Two handles of a surgical punch turn on this pin. The outer one has two cheeks with the inner one's tongue between them. z is measured along the pin from the middle of the tongue.

- Left cheek: outer face at z = −2.4 mm, with a 90° countersink 2.6 mm across. The cheek's upper edge is rounded, and at the top of the countersink's rim the face has already fallen away by about 0.08 mm.
- Hole: 2.0 mm from there to z = 1.5 mm, then 1.5 mm to the right face at z = 2.4 mm.
- Tongue: 1.9 mm thick with a 2.0 mm hole, in a slot 2.0 mm wide. It must stay free for 25,000 squeezes.
- Load: up to about 1,000 N across the pin, from the tongue to both cheeks.
- The pin may not work out, nor catch a glove on either side.
- Steam at 134 °C, saline, lubricated at each cleaning.
- Needed: 2,000 a year.

The danger here is clamping: a plain rivet would draw the cheeks together on a tongue with only 0.1 mm of play. So the pin has a shoulder. Its 1.95 mm journal runs to z = 1.5 mm and steps down to a 1.48 mm stem, and the 0.22 mm ledge takes the riveting force on the right cheek.

The left end is a countersunk head, flush with the flat of the cheek. At the top, where the cheek rounds off, a sharp rim the full 2.6 mm across would stand about 0.08 mm proud and could catch a glove. So the head is bevelled over its outer 0.3 mm: its rim is 2.4 mm across and lies 0.1 mm lower, below the cheek all round, and needs no grinding after riveting. The flat that is left, 1.8 mm across, rests on the anvil and ends in a blunt edge. The stem is riveted to a low dome 2 mm across and 0.4 mm high, with nothing to catch a glove.

Lightly drawn 304 can be upset without cracking and stands steam and saline. It is strong enough: 1,000 N over two journal sections of 2.99 mm² is about 170 MPa in shear. The stem works harder. Riveting swells it tight in its hole while the journal keeps its play, so it may carry the right cheek's half alone: 500 N over 1.72 mm² is about 290 MPa. With a tensile strength of 800 MPa, this steel shears at about 480 MPa. The pin is turned from bar, which makes head, journal and shoulder true to each other.

The part in CadQuery (millimetres):

```python
"""Pivot pin."""

import cadquery as cq

HEAD_D, HEAD_H, CHEEK_Z = 2, 0.4, 2.4
PIVOT_D, PIVOT_PLAY, STEM_D, SHOULDER_Z, SINK_D = 2, 0.05, 1.5, 1.5, 2.6
PLAY = 0.02  # comes off the stem's diameter
RIM_DROP, BEVEL_W = 0.1, 0.3  # keep the countersunk head's rim below the cheek's rounded edge

journal, stem, rim = (PIVOT_D - PIVOT_PLAY) / 2, (STEM_D - PLAY) / 2, SINK_D / 2
head = HEAD_D / 2
dome = (head**2 + HEAD_H**2) / (2 * HEAD_H)  # radius of the domed head
dome_z = CHEEK_Z + HEAD_H - dome

pin = (
    cq.Workplane("XZ")
    .moveTo(0, -CHEEK_Z)
    .lineTo(rim - RIM_DROP - BEVEL_W, -CHEEK_Z)
    .lineTo(rim - RIM_DROP, RIM_DROP - CHEEK_Z)
    .lineTo(journal, rim - journal - CHEEK_Z)
    .lineTo(journal, SHOULDER_Z)
    .lineTo(stem, SHOULDER_Z)
    .lineTo(stem, CHEEK_Z)
    .lineTo(head, CHEEK_Z)
    .threePointArc(
        (head / 2, dome_z + (dome**2 - (head / 2) ** 2) ** 0.5),
        (0, CHEEK_Z + HEAD_H),
    )
    .close()
    .revolve(360, (0, 0, 0), (0, 1, 0))
)

result = pin
```
